- This plate sits on top of two lift rods and carries a forward arm, its motor and a cover.
- Datum: underside, midway between the rods; x right, y back.
- Rods: at x = ±15, each ending in a stud with an 8 mm plain pilot and an M8 x 1 thread, with washers 16 across.
- Arm: lies on the plate and ends at y = -9, axis at x = 9. From below it offers M3 threads at x = 3.5 and 14.5, y = -24.5 and -12.5, and 4 mm dowels at the same x, y = -18.5.
- Motor bracket: 3.4 holes at x = 15.5, y = 18 and 38.
- Cover standoffs, M3: x = ±25, y = 8.
- Inside of the cover, at its rim 1 below the plate: x = ±32, y = -22 to 46, with a nose from x = -5.5 to 23.5 that reaches y = -35. Above the rim its walls lean in by 1 degree.
- Worst load: the arm lands on an obstacle, 213 in front of the rods. About 45 N upward, as friction in the guide takes half of the lift's 91 N (84 from the motor, the rest weight).
- 600 a year.

The load decides the thickness: 45 N x 213 mm is 9.6 N m. The arm's axis lies 9 right of the middle, so the studs don't share it evenly: as in a bar twisted between two fixed ends, the right one takes up to 24/30, or 7.7 N m. I let the section through its hole take all of that. With 23.5 mm of width left on that side and 3 mm of thickness, that gives 218 MPa. 5052 sheet yields near 190, so it would miss by 15% and could stay bent. The plate is therefore cut from 6061-T6 sheet, which yields near 275. In that, 3 mm holds, and 2 mm would not, at 490. 6061-T6 is poor at folding, but this plate has no bends.

Since everything stands on one plane, a flat laser-cut plate is enough. It fills the cover's inside with at least 0.35 mm to spare, as a 63 x 67 rectangle with a nose under the arm.

The arm's direction matters most, as an error here grows along its length. The stud holes (8.03) and dowel holes (4.03) are therefore reamed in one jig. The arm's four screws are countersunk from below. The bracket's two M3 threads are cut straight into the plate, so no nuts are needed underneath.

CAD program (CadQuery, mm):

```python
"""Head plate. Origin underneath, between the lift rods."""

import cadquery as cq

COVER_WALL = 2
ROD_Y = 224
TOWER_W = 68
TOWER_FRONT = 24
ROD_PITCH = 30
RODS = [(-ROD_PITCH / 2, 0), (ROD_PITCH / 2, 0)]
STUD_HOLE = 8.03
HEAD_REAR = 48
NOSE_W = 33
NOSE_L = 13
PLATE_T = 3  # 6061-T6 sheet; 5052 could stay bent when the arm lands on an obstacle
PILLARS = [(-25, 8), (25, 8)]
ARM_X = 9
TIP_Y = 11
ARM_L = 204  # its end lies in the head
ARM_Y = TIP_Y - ROD_Y
Y_TRAVEL = 138
TIP_BLOCK_END = 23
Y_MOTOR_Y = 239
Y_BUFFER_L = 2
SLIDER_L = 20
SLIDER_START = TIP_BLOCK_END + Y_BUFFER_L
ROOT_Y = SLIDER_START + Y_TRAVEL + SLIDER_L + Y_BUFFER_L
ROOT_ROWS = (-5.5, 5.5)
ROOT_SCREWS = [(x, ROOT_Y + y) for x in ROOT_ROWS for y in (3.5, 15.5)]
ROOT_DOWELS = [(x, (ROOT_Y + ARM_L) / 2) for x in ROOT_ROWS]
BRACKET_SCREWS = [(6.5, -8), (6.5, 12)]
CLEAR = {2.5: 2.9, 3: 3.4, 4: 4.5}
SUNK_HEAD = 2.24
JIG_SLIP = 4.03  # slip holes for the arm's dowels, reamed in a jig


def span(x0, x1, y0, y1):
    """A plate between its four edges."""
    return (
        cq.Workplane("XY")
        .center((x0 + x1) / 2, (y0 + y1) / 2)
        .rect(abs(x1 - x0), abs(y1 - y0))
        .extrude(PLATE_T)
    )


inset = COVER_WALL + 0.5
plate = (
    span(inset - TOWER_W / 2, TOWER_W / 2 - inset, inset - TOWER_FRONT, HEAD_REAR - inset)
    .union(span(ARM_X + inset + 0.7 - NOSE_W / 2, ARM_X - inset - 0.7 + NOSE_W / 2, inset - TOWER_FRONT - NOSE_L, 0))
    .edges("|Z")
    .fillet(1.5)
)

plate = (
    plate.faces(">Z")
    .workplane(origin=(0, 0, 0))
    .pushPoints(RODS)
    .hole(STUD_HOLE)
    .pushPoints([(ARM_X + x, ARM_Y + y) for x, y in ROOT_DOWELS])
    .hole(JIG_SLIP)
    .pushPoints(PILLARS)
    .hole(CLEAR[3])
    .pushPoints([(ARM_X + x, ARM_Y + Y_MOTOR_Y + y) for x, y in BRACKET_SCREWS])
    .hole(3)
)

# through holes for ISO 10642 heads, sunk from underneath, where y runs backwards
plate = (
    plate.copyWorkplane(cq.Workplane(cq.Plane(origin=(0, 0, 0), xDir=(1, 0, 0), normal=(0, 0, -1))))
    .pushPoints([(ARM_X + x, -(ARM_Y + y)) for x, y in ROOT_SCREWS])
    .cskHole(CLEAR[3], SUNK_HEAD * 3, 90)
)

result = plate
```
